A drone's folding arm is locked open by hand, with gloves on and without tools, by a collar that stays on the arm. Distances run outward from the fold pin, along the arm. A fixed upper half-shell and the arm's lower one together form a 55 mm thread of 8 mm pitch, with a 52 mm root, a groove 2.6 mm wide at the root and 30° flanks, from 29 to 52 mm. Beyond it is a cone whose radius falls from 25.9 mm at 58 mm to 24.8 mm at 76 mm. The arm's round end, 45 mm across, stops at 86 mm, and a 40 mm tube goes on to the motor pod at 266 mm. Inboard of the thread, the hinge's block, 58 mm wide, ends at 25 mm. Unlocked, the collar must park between 86 and 266 mm. Rotor thrust closes the joint; a hard landing opens it with about 10 N m. The joint must stay free of play as it wears, in rain and dust. Make 6,000 a year.

The collar has to pull on the thread and squeeze the cone at once. Taken at the cone, 67 mm from the pin, 10 N m is only 150 N, so glass-filled nylon is strong enough, and moulding suits 6,000 a year.

The sleeve is 66 mm long. Its thread covers 12 mm, or one and a half turns. When it is tight, 4 mm of travel remain. On this cone they close another 0.24 mm of radius, which takes up tolerance and wear.

The far end narrows to just over 40 mm. It guides the sleeve on the tube and cannot pass the arm's 45 mm end, so the sleeve is captive. Parked against the pod, it leaves the joint bare.

Outside, 24 ribs on a body of up to 64 mm give gloves a grip. The bore is moulded plain, so a straight core pulls out. The thread, and the relief behind it where the tool runs out, are then cut on a lathe.

CAD program (CadQuery, mm):

```python
"""Lock sleeve. z runs outward along the arm from the sleeve's mouth, which lies 30 mm from the fold pin when it is locked."""

import math
import cadquery as cq

HOOD_R = 25.9
HOOD_CONE = 58
HOOD_TO = 77
HOOD_TIP_R = 24.8
THREAD_R = 27.5
THREAD_PITCH = 8
THREAD_FLANK = 30
LINK_TO = 86
LINK_TIP_R = 22.7
TUBE_D = 40
SLEEVE_L, SLEEVE_D, SLEEVE_GRIP, SLEEVE_END_D, SLEEVE_RIBS = 66, 64, 44, 52, 24
SLEEVE_LOCKED, TAKE_UP = 30, 4          # place of the sleeve's mouth when it is screwed home; travel left for tolerance and wear
NUT_FROM, NUT_TO, NUT_R, NUT_CREST, NUT_GAP = 4.5, 16.5, 27.75, 26.4, 4  # the sleeve's thread


def tan(angle):
    return math.tan(math.radians(angle))


def turned(profile):
    """A solid of revolution: (radius, z) about Z."""
    return cq.Workplane("XZ").polyline(profile).close().revolve(360, (0, 0, 0), (0, 1, 0))


def helix_groove(root, mouth, gap, turns):
    """The turns of a thread's groove along z from 0; it is gap wide at the radius root and opens toward the radius mouth."""
    wide = gap / 2 + abs(mouth - root) * tan(THREAD_FLANK)
    path = cq.Wire.makeHelix(THREAD_PITCH, THREAD_PITCH, THREAD_R)
    turn = (
        cq.Workplane("XZ")
        .polyline([(mouth, -wide), (mouth, wide), (root, gap / 2), (root, -gap / 2)])
        .close()
        .sweep(path, isFrenet=True)
    )
    return [turn.translate((0, 0, k * THREAD_PITCH)) for k in range(turns)]


NUT_RELIEF = HOOD_CONE - SLEEVE_LOCKED + 0.5


def sleeve_room():
    """The sleeve's inside along z as moulded: the land for the thread, the cone that wedges the hood (the fixed upper half-shell) and the link (the arm's lower one), and the guide on the tube."""
    cone, tip, end = HOOD_CONE - SLEEVE_LOCKED, HOOD_TO - 1 - SLEEVE_LOCKED + TAKE_UP, LINK_TO - SLEEVE_LOCKED + TAKE_UP
    narrow = HOOD_TIP_R + 0.02 - TAKE_UP * (HOOD_R - HOOD_TIP_R) / (HOOD_TO - 1 - HOOD_CONE)
    return turned([(0, 0), (NUT_R + 0.6, 0), (NUT_R + 0.1, NUT_FROM - 1), (NUT_CREST, NUT_FROM), (NUT_CREST - 0.15, NUT_TO), (HOOD_R + 0.02, cone), (narrow, tip),
                   (narrow - 0.4, tip + 2.5), (LINK_TIP_R + 0.2, end), (TUBE_D / 2 + 0.4, end + 2.5), (TUBE_D / 2 + 0.3, SLEEVE_L), (0, SLEEVE_L)])


def lock_sleeve_moulding():
    r = SLEEVE_D / 2
    body = turned([(0, 0), (r, 0), (r - 0.1, 4), (r - 1.3, 5), (r - 2.2, SLEEVE_GRIP), (r - 3.3, 53), (SLEEVE_END_D / 2, 61), (SLEEVE_END_D / 2 - 1.5, SLEEVE_L), (0, SLEEVE_L)])
    rib = cq.Workplane("XY")
    for rise, out, wide in ((3, r - 0.2, 4.4), (SLEEVE_GRIP - 4, r - 0.9, 2.8)):
        rib = (
            rib.workplane(offset=rise)
            .polyline([(out - 2, -wide / 2 - 0.6), (out, -wide / 2 + 0.5), (out, wide / 2 - 0.5), (out - 2, wide / 2 + 0.6)])
            .close()
        )
    rib = rib.loft(ruled=True).val()
    ribs = cq.Workplane("XY").polarArray(0, 0, 360, SLEEVE_RIBS).eachpoint(lambda loc: rib.moved(loc))
    return body.union(ribs).cut(sleeve_room())


sleeve = lock_sleeve_moulding().cut(
    turned([(0, NUT_TO), (NUT_R + 0.1, NUT_TO), (NUT_R + 0.1, NUT_RELIEF), (0, NUT_RELIEF)])
)
for groove in helix_groove(NUT_R, NUT_CREST - 0.4, NUT_GAP, 3):
    sleeve = sleeve.cut(groove.translate((0, 0, -THREAD_PITCH / 2)))

result = sleeve
```
